The rear of our transport robot needs a panel for its controls, behind an opening in the rear cover. Heights are from the floor, sideways positions from the centre line (right positive), depths from the drive axle.

The opening is 290 mm wide, from 92 to 152 mm high, and the cover's edges end at a depth of 375 mm, just behind which the panel should close it. On one line at 122 mm high sit a 22 mm breaker at -120, a 20 mm charging socket at -82, 22 mm buttons at -48, 48, 80 and 112, and a 16 mm emergency stop at 0.

The base plate's top is at 31 mm, with M4 threads at a depth of 331 mm, 149 mm to each side. The top plate lies from 177 to 181 mm, with its edge at 371.5 mm.

The stop takes a 250 N blow toward the front. One per robot, 100 a year.

A blow on the emergency stop is the load that counts. Held only at its foot, the panel would have to take 250 N x 90 mm at the bend. So it runs up to 180 mm, where the top plate's edge stands 0.5 mm behind it and stops it. Supported at both ends, it carries 250 x 89 x 56 / 145 = 8.6 N m. Some 130 mm of width shares this, of which the holes leave 69 mm: 8600 / 46 = 187 MPa in 2 mm S235 steel, below its yield.

It is laser-cut, bent once and powder coated. The face stands at 374 mm, 1 mm behind the cover's edges, and is 312 mm wide, so it overlaps the opening by 11 mm at each side.

The foot turns 52 mm forward onto the base plate and has two 4.5 mm holes. The seven control holes are 0.2 mm larger than their threads, so the controls are held by their own nuts. A powder coat 0.06 to 0.1 mm thick would take 0.12 to 0.2 mm off each hole's diameter, so these seven are plugged while the panel is coated.

The model, in CadQuery:

```python
"""Control panel."""

import cadquery as cq

RIM_Z = 181
CLEAR = {3: 3.4, 4: 4.5, 5: 5.5, 6: 6.6, 8: 9}  # clearance holes, ISO 273 medium
BASE_Z, BASE_T = 25, 6
FLOOR_Z = BASE_Z + BASE_T
PANEL_PUSH_BUTTON_BARREL = 22  # barrel thread, major diameter
EMERGENCY_STOP_D = 16  # threaded body in the hole
THIN = 2
PANEL_X, PANEL_HALF, PANEL_TOP, PANEL_FOOT, PANEL_SCREW, CONTROL_Z = 374, 156, RIM_Z - 1, 322, (331, 149), 122
CONTROLS = dict(breaker=-120, socket=-82, pause=-48, stop=0, brake=48, reset=80, power=112)
SOCKET_D = 20
SIDES = (-1, 1)  # left, right


def both(at):
    return [(at[0], s * at[1]) for s in SIDES]


PANEL_FEET = both(PANEL_SCREW)
PANEL = cq.Plane(origin=(PANEL_X, 0, CONTROL_Z), xDir=(0, 1, 0), normal=(1, 0, 0))

x, z = PANEL_X - THIN, FLOOR_Z + THIN
panel = (
    cq.Workplane("XZ")
    .polyline([
        (PANEL_FOOT, FLOOR_Z),
        (PANEL_X, FLOOR_Z),
        (PANEL_X, PANEL_TOP),
        (x, PANEL_TOP),
        (x, z),
        (PANEL_FOOT, z),
    ])
    .close()
    .extrude(PANEL_HALF, both=True)
    .edges(cq.selectors.NearestToPointSelector((x, 0, z)))
    .fillet(THIN)
    .edges(cq.selectors.NearestToPointSelector((PANEL_X, 0, FLOOR_Z)))
    .fillet(2 * THIN)
)

for name, y in CONTROLS.items():
    diameter = {"stop": EMERGENCY_STOP_D, "socket": SOCKET_D}.get(name, PANEL_PUSH_BUTTON_BARREL) + 0.2
    panel = panel.copyWorkplane(cq.Workplane(PANEL)).pushPoints([(y, 0)]).hole(diameter, 2 * THIN)

panel = (
    panel.copyWorkplane(cq.Workplane("XY", origin=(0, 0, z)))
    .pushPoints(PANEL_FEET)
    .hole(CLEAR[4])
)

result = panel
```
